A portable measuring arm stands on three switchable magnets under a plate. This part sits on top of the plate over each magnet and passes the magnet's pull into it.
- Plate: 12 mm thick, with a 9 mm hole on the magnet's axis; its edge is rounded at 30 mm radius about that axis.
- Magnet: directly under the plate, with an M8 thread 16 mm deep from its top face.
- Screw: M8 x 35 countersunk, ISO 10642. It must not bottom in the thread.
- Load: 1,000 N along the screw.
- Hands and cables pass over it, so no screw head may stand proud and no edge may be sharp.
- Height above the plate: 12 mm at most.
- Needed: 1,800 a year.

The screw sets the thickness. Of its 35 mm, 12 lie in the plate and at most 16 may enter the magnet, so the disc must be thicker than 7 mm. At 8 mm the screw engages 15 mm and stops 1 mm short of the bottom.

The countersink is 5 mm deep, which sinks the head and leaves 3 mm of metal under it. The hole is 9 mm, the same as in the plate. The outside is 56 mm: it spreads the 1,000 N widely and stays 2 mm inside the plate's rounded edge. A 2 mm chamfer on the top rim keeps sleeves and cables from catching.

Everything is round about one axis, so the disc is turned and countersunk in the lathe. Aluminium 6061-T6 is ample for this load and needs no paint indoors.

The model, in CadQuery:

```python
"""Magnet disc."""

import cadquery as cq

CLEARANCE = {2: 2.4, 2.5: 2.9, 3: 3.4, 4: 4.5, 5: 5.5, 6: 6.6, 8: 9}
EDGE = 0.3


def countersink(body, m):
    """For ISO 10642 screws."""
    return body.faces(">Z").workplane().cskHole(CLEARANCE[m], 2 * 1.12 * m, 90)


disc = cq.Workplane("XY").circle(56 / 2).extrude(8).faces(">Z").edges().chamfer(2)
disc = countersink(disc, 8)
disc = disc.faces("<Z").edges().chamfer(EDGE)

result = disc
```
